Two screws centre a microscope's condenser by pushing its seat ring against a spring. This part passes the spring's force to the ring. Distances count from the carrier's axis, along a horizontal bore.

- Bore: 4 mm, in cast aluminium, open toward the ring at 28.3 mm and straight as far as 57 mm.
- Ring: its outer face is 24.3 mm out when centred. The face is a cone that leans inward by 1 in 4 toward the top. The ring moves 2 mm each way, sideways too.
- Spring: 3.8 mm outside, 30 mm long when free, 0.76 N/mm. Its far end rests on a screw at 60.5 mm.
- Force on the ring: 5 to 10 N over the whole movement.
- It must return by itself when a screw is eased.
- Indoors, 5 to 35 °C; oil and ethanol may creep in.
- Quantity: 3,000 a year.

The length sets the force. At 16 mm the pin leaves the spring 60.5 - 24.3 - 16 = 20.2 mm, so it pushes with (30 - 20.2) x 0.76 = 7.4 N. Over 2 mm each way that becomes 5.9 to 9.0 N, inside the range asked for.

With the ring fully forward, 22.3 + 16 - 28.3 = 10 mm of the pin is still in the bore. That is 2.5 diameters, enough to guide it. The pin is 3.96 mm across, 0.04 mm under the bore.

The nose tapers to a 1 mm tip over 1.5 mm. A flat 4 mm end would meet the leaning face with its lower edge, 2 mm off the pin's axis, and the force would cock the pin in the bore. The small tip keeps that offset to 0.5 mm.

It is turned from brass, which slides on cast aluminium without the seizing that an aluminium pin would risk.

CAD program (CadQuery, mm):

```python
"""Plunger pin, drawn upright: z = 0 on the tip that meets the ring, and z runs along the bore toward the spring."""

import cadquery as cq

PLAY = 0.04  # running fits, off the shaft
PLUNGER_L = 16

radius = (4 - PLAY) / 2

result = (
    cq.Workplane("XZ")
    .polyline([(0, 0), (0.5, 0), (radius, 1.5), (radius, PLUNGER_L), (0, PLUNGER_L)])
    .close()
    .revolve(360, (0, 0), (0, 1))
    .faces(">Z")
    .edges()
    .chamfer(0.3)
)
```
